Trigger wires plug onto this part: a standard flat 2.8 x 0.8 mm blade whose tip is 30 mm above the heat sink, centred at y = 30. We use 400,000 a year.

Below, it stands on a plastic shelf between z = 7 and 9.3. The shelf has a slot of 3.5 x 1.0 mm, its long side along y and centred at y = 28.9, and there is free room under it to z = 5.5. A lid with a 3.2 x 1.0 mm opening round the blade comes down later; its floor is at z = 22.6.

Inside, a 0.5 mm wire arrives from above and crosses the part at right angles, at y = 26.6 and z = 10.8, to be soldered. Gel will cover everything up to z = 13.2, and the joint should lie 1 mm under it. Plugs push and pull with 50 N, and none of that may reach the wire.

One flat stamping can do it all, so the die has no bends to make. Brass of 0.8 mm is the blade's own thickness, is ductile enough to be spread and solders well once tinned.

The blade shows 7.4 mm above the lid's floor, with chamfered corners and a 1.2 mm detent hole. At the bottom a lug reaches out to y = 25. Its underside stands on the shelf and takes the push. A fork 0.8 mm wide is cut into it from above; the wire drops in and rests almost on the floor. The lug ends at z = 12.2, 1 mm under the gel.

Against a pull, a 3.2 mm stem goes through the slot and ends in two prongs, which a wedge spreads to 4.8 mm under the shelf. They bear on about 1.04 mm², so 50 N makes 48 MPa on average. The shelf carries both loads and the solder joint none.

The model, in FreeCAD:

```python
"""Control tab. The lug stands on the shelf against a push; the spread prongs hold it against a pull.

Drawn lying flat: the model's x is the brief's y less 30, its y is the brief's z, and its z is the thickness.
"""

import math

import FreeCAD as App
import Part
from FreeCAD import Vector

PLAY = 0.1
SHELF_LOW_Z = 7
SHELF_Z = 9.3
TAB_W, TAB_T, TAB_TOP_Z, TAB_CHAMFER, TAB_R = 2.8, 0.8, 30, 0.5, 0.4
TAB_HOLE, TAB_HOLE_DOWN = 1.2, 1.8
TAB_Y = 30
LUG_Y, LUG_Z, FORK_Y, FORK_W, FORK_R = 25, 12.2, 26.6, 0.8, 0.3  # the lead drops into a fork in the lug
STEM_W, STEM_OFF = 3.2, -1.1
STAKE_W, STAKE_H = 4.8, 0.9  # the two prongs of the stem, spread under the shelf
LEAD_D = 0.5
RUN_Z = 10.8
SPREAD_PRONG = [(FORK_W / 2, 0, 0), (FORK_W / 2 + STAKE_H, -STAKE_H, FORK_R), (STAKE_W / 2, -STAKE_H, FORK_R),
                (STAKE_W / 2, 0, 0), (STEM_W / 2, 0, 0)]


def tab_outline(prong):
    """Stem, blade and forked lug. The prong is given from the middle of the stem, at the underside of the shelf."""
    half = [(FORK_W / 2, STAKE_H, FORK_R), *prong, (STEM_W / 2, SHELF_Z - SHELF_LOW_Z, 0)]
    stem = [*[(-y, z, r) for y, z, r in reversed(half)], *half]
    near, far, floor_z = FORK_Y + FORK_W / 2 - TAB_Y, FORK_Y - FORK_W / 2 - TAB_Y, RUN_Z - (LEAD_D + PLAY) / 2
    return [*[(STEM_OFF + y, SHELF_LOW_Z + z, r) for y, z, r in stem], (TAB_W / 2, SHELF_Z, TAB_R),
            (TAB_W / 2, TAB_TOP_Z - TAB_CHAMFER, TAB_R), (TAB_W / 2 - TAB_CHAMFER, TAB_TOP_Z, TAB_R),
            (TAB_CHAMFER - TAB_W / 2, TAB_TOP_Z, TAB_R), (-TAB_W / 2, TAB_TOP_Z - TAB_CHAMFER, TAB_R),
            (-TAB_W / 2, LUG_Z, TAB_R), (near, LUG_Z, 2 * FORK_R), (near, floor_z, FORK_R), (far, floor_z, FORK_R),
            (far, LUG_Z, 2 * FORK_R), (LUG_Y - TAB_Y, LUG_Z, TAB_R), (LUG_Y - TAB_Y, SHELF_Z, TAB_R)]


def flat(outline, thickness):
    """A flat stamping with rounded corners, lying on z = 0."""
    points = [Vector(x, y, 0) for x, y, _ in outline]
    corners = []  # start, middle and end of the rounding at each corner
    for i, (_, _, r) in enumerate(outline):
        p = points[i]
        if r:
            back = (points[i - 1] - p).normalize()
            ahead = (points[(i + 1) % len(points)] - p).normalize()
            half_angle = back.getAngle(ahead) / 2
            length = r / math.tan(half_angle)
            middle = p + (back + ahead).normalize() * (r / math.sin(half_angle) - r)
            corners.append((p + back * length, middle, p + ahead * length))
        else:
            corners.append((p, p, p))

    edges = []
    for i, (start, middle, end) in enumerate(corners):
        edges.append(Part.LineSegment(corners[i - 1][2], start).toShape())
        if outline[i][2]:
            edges.append(Part.Arc(start, middle, end).toShape())
    return Part.Face(Part.Wire(edges)).extrude(Vector(0, 0, thickness))


tab = flat(tab_outline(SPREAD_PRONG), TAB_T)
hole = Part.makeCylinder(TAB_HOLE / 2, TAB_T + 2, Vector(0, TAB_TOP_Z - TAB_HOLE_DOWN, -1))

result = tab.cut(hole)
Part.show(result)
```
